Two heat-exchanger coils, 9.6 kg together, hang from this shelf in a dehumidifier. The shelf also separates the air in front of the coils from the fans' suction above. It spans 795 mm between two upright walls and 227 mm between the rear and front panels, starting 1 mm from the cabinet's back. Measured from the left wall (left as seen from behind) and the cabinet's back, the coils' ears meet its underside at 52 and 748 mm, with screws at depths 78, 91, 135 and 148. The rear coil's back face is at depth 52, and 800 m³/h must rise behind it. Wall screws come 11 mm above the underside at depths 40 and 180. Panel screws come 9 mm below it: at 15.5, 397.5 and 779.5 mm behind, and at 223 and 723 mm in front. Warm, damp, chlorinated air flows past; the line needs 3,000 a year.

Air has only the 51 mm behind the rear coil to rise in, so the openings take most of it. There are three, each 248 × 45 mm, ending level with the coil's back face. They total 0.033 m², and 0.222 m³/s passes at 6.6 m/s. The 10 mm webs between them tie the rear edge to the rest of the shelf.

The shelf is a tray of 1 mm galvanised steel, laser cut, bent and powder coated. Its side flanges turn up 20 mm and its front and rear flanges turn down 18 mm, to meet the screws from the walls and panels. The long flanges also stiffen the 795 mm span.

Eight 6 mm holes take the coils' screws from above. The flanges have 3.6 mm pilots for 4.8 mm sheet screws.

The part in FreeCAD (millimetres):

```python
"""Coil deck, placed as in the cabinet: the left wall (seen from behind) is x = -273, the cabinet's back y = 0, the deck's underside z = 462."""

import math

import FreeCAD as App
import Part
from FreeCAD import Vector

T = 1
PILOT = 3.6
CLEAR = 6
DEPTH = 230
Y0, Y1 = T, DEPTH - 2 * T  # the chassis between rear and front panel
BAY_L, BAY_R = -273, 522  # the air bay between partition and end wall
BAY_X = (BAY_L + BAY_R) / 2
COIL_DECK = 462
COIL_X = -208
COIL_L = 670
COIL_Y = (52, 127)
EAR_HOLES = [(26, 39), (8, 21)]  # across each coil, beside its top tubes
COIL_EAR = 13


def channel(placement, w, h, length):
    """A bent U of sheet metal, its back centred on the placement's x axis and its legs along y."""
    def bend(side, r):
        """A quarter circle from the leg to the back, on the left (-1) or right (1)."""
        centre = Vector(side * (w / 2 - 2 * T), 2 * T, 0)
        d = r * math.sqrt(0.5)
        return Part.Arc(
            centre + Vector(side * r, 0, 0),
            centre + Vector(side * d, -d, 0),
            centre + Vector(0, -r, 0),
        ).toShape()

    def line(x1, y1, x2, y2):
        return Part.makeLine(Vector(x1, y1, 0), Vector(x2, y2, 0))

    profile = Part.Wire([
        line(-w / 2, h, -w / 2, 2 * T),
        bend(-1, 2 * T),
        line(-w / 2 + 2 * T, 0, w / 2 - 2 * T, 0),
        bend(1, 2 * T),
        line(w / 2, 2 * T, w / 2, h),
        line(w / 2, h, w / 2 - T, h),
        line(w / 2 - T, h, w / 2 - T, 2 * T),
        bend(1, T),
        line(w / 2 - 2 * T, T, -w / 2 + 2 * T, T),
        bend(-1, T),
        line(-w / 2 + T, 2 * T, -w / 2 + T, h),
        line(-w / 2 + T, h, -w / 2, h),
    ])
    solid = Part.Face(profile).extrude(Vector(0, 0, length))
    solid.Placement = placement
    return solid


# side flanges up, rear and front flanges down
sides = channel(
    App.Placement(
        Vector(BAY_X, Y1 - 2 * T, COIL_DECK),
        App.Rotation(Vector(1, 0, 0), Vector(0, 0, 1), Vector(0, -1, 0), "XYZ"),
    ),
    BAY_R - BAY_L, 20, Y1 - Y0 - 4 * T,
)
ends = channel(
    App.Placement(
        Vector(BAY_R - 2 * T, (Y0 + Y1) / 2, COIL_DECK + T),
        App.Rotation(Vector(0, 1, 0), Vector(0, 0, -1), Vector(-1, 0, 0), "XYZ"),
    ),
    Y1 - Y0, 18, BAY_R - BAY_L - 4 * T,
)
deck = sides.fuse(ends).removeSplitter()

# screw holes in the flanges
rear = [
    Part.makeCylinder(PILOT / 2, 4, Vector(BAY_X + x, 0, COIL_DECK - 9), Vector(0, 1, 0))
    for x in (-382, 0, 382)
]
front = [
    Part.makeCylinder(PILOT / 2, 4, Vector(x, Y1 + T, COIL_DECK - 9), Vector(0, -1, 0))
    for x in (-50, 450)
]
left_right = [
    Part.makeCylinder(
        PILOT / 2, BAY_R - BAY_L + 2 * T, Vector(BAY_L - T, y, COIL_DECK + 11), Vector(1, 0, 0)
    )
    for y in (40, 180)
]

# clearance holes for the coils
coils = [
    Part.makeCylinder(CLEAR / 2, 3 * T, Vector(x, y + v, COIL_DECK - T))
    for x in (COIL_X - COIL_EAR, COIL_X + COIL_L + COIL_EAR)
    for y, pair in zip(COIL_Y, EAR_HOLES)
    for v in pair
]

# dry air rises behind the condenser
openings = []
for x in (-258, 0, 258):
    box = Part.makeBox(
        248, 45, 3 * T, Vector(BAY_X + x - 248 / 2, COIL_Y[0] - 45, COIL_DECK - T)
    )
    upright = [e for e in box.Edges if abs(e.tangentAt(e.FirstParameter).z) > 0.9]
    openings.append(box.makeFillet(5, upright))

result = deck
for tool in rear + front + left_right + coils + openings:
    result = result.cut(tool)
Part.show(result)
```
